Two lengthwise bars carry the floor of a robot's crate rack and tie the rack to the machine. Design one. Positions are in mm from its middle, aft positive.

- Its ends butt against 30 mm high cross rails at -530 and +530 and are welded there; top and bottom lie flush with them. A floor bar, 40 wide and as high, is welded to its inner side at +210.
- It rests on two posts, 30 mm square, at -340 and +290. Each has an M10 thread upright in its 12 mm thick top.
- The rack must come off with a hand key from above, and nothing may stand above the floor.
- Load: half of a 200 kg payload, at worst 1,000 N on the rear end.
- Rain falls straight on it.
- The yearly need is 200.

The worst moment is over the rear post: 1,000 N x 240 mm = 240 N m, just where the screw holes are. I take 40 x 30 x 2 hollow section in S235, laid flat. It matches the rails' height, and its 40 mm width leaves metal beside the holes. With the holes taken out, the section modulus is about 1,290 mm³, which gives 186 MPa against a yield of 235.

The M10 screws sit inside the tube, so crates slide over them. Each needs a 22 mm hole on top, wide enough for a 20 mm washer, and a 12 mm hole below, which gives a welded rack 2 mm of play on its screws. Rain follows the screws in, so an 8 mm drain lies underneath, 15 mm from each end. The tube is sawn square to 1,060 mm, drilled in a jig and powder coated after welding.

The part in CadQuery (millimetres):

```python
"""Bearer. Sits on two posts; the screws go in through the larger holes on top, and the rain that follows them runs out at the ends."""

import cadquery as cq

CLEAR = {4: 4.5, 5: 5.5, 6: 7, 10: 11, 12: 13.5}  # clearance holes
POST_YS = (-190, 440)
RACK_L = 1100
RACK_FRONT_Y = -400
RAIL_W, RAIL_H, RACK_WALL, BEARER_W = 20, 30, 2, 40
RACK_Y = RACK_FRONT_Y + RACK_L / 2


def box_section(w, h, wall, length):
    """Cold-formed hollow section."""
    outer = cq.Workplane("XY").box(w, length, h).edges("|Y").fillet(2 * wall)
    inner = cq.Workplane("XY").box(w - 2 * wall, length, h - 2 * wall).edges("|Y").fillet(wall)
    return outer.cut(inner)


BEARER_HOLES, BEARER_ACCESS_D = [(0, y - RACK_Y) for y in POST_YS], 22
BEARER_DRAINS = [(0, way * (RACK_L / 2 - RAIL_W - 15)) for way in (1, -1)]  # underneath, at both ends
VENT_D = 8

result = (
    box_section(BEARER_W, RAIL_H, RACK_WALL, RACK_L - 2 * RAIL_W)
    .pushPoints(BEARER_HOLES).circle(BEARER_ACCESS_D / 2).cutBlind(RAIL_H / 2)
    .pushPoints(BEARER_HOLES).circle((CLEAR[10] + 1) / 2).cutBlind(-RAIL_H / 2)
    .pushPoints(BEARER_DRAINS).circle(VENT_D / 2).cutBlind(-RAIL_H / 2)
)
```
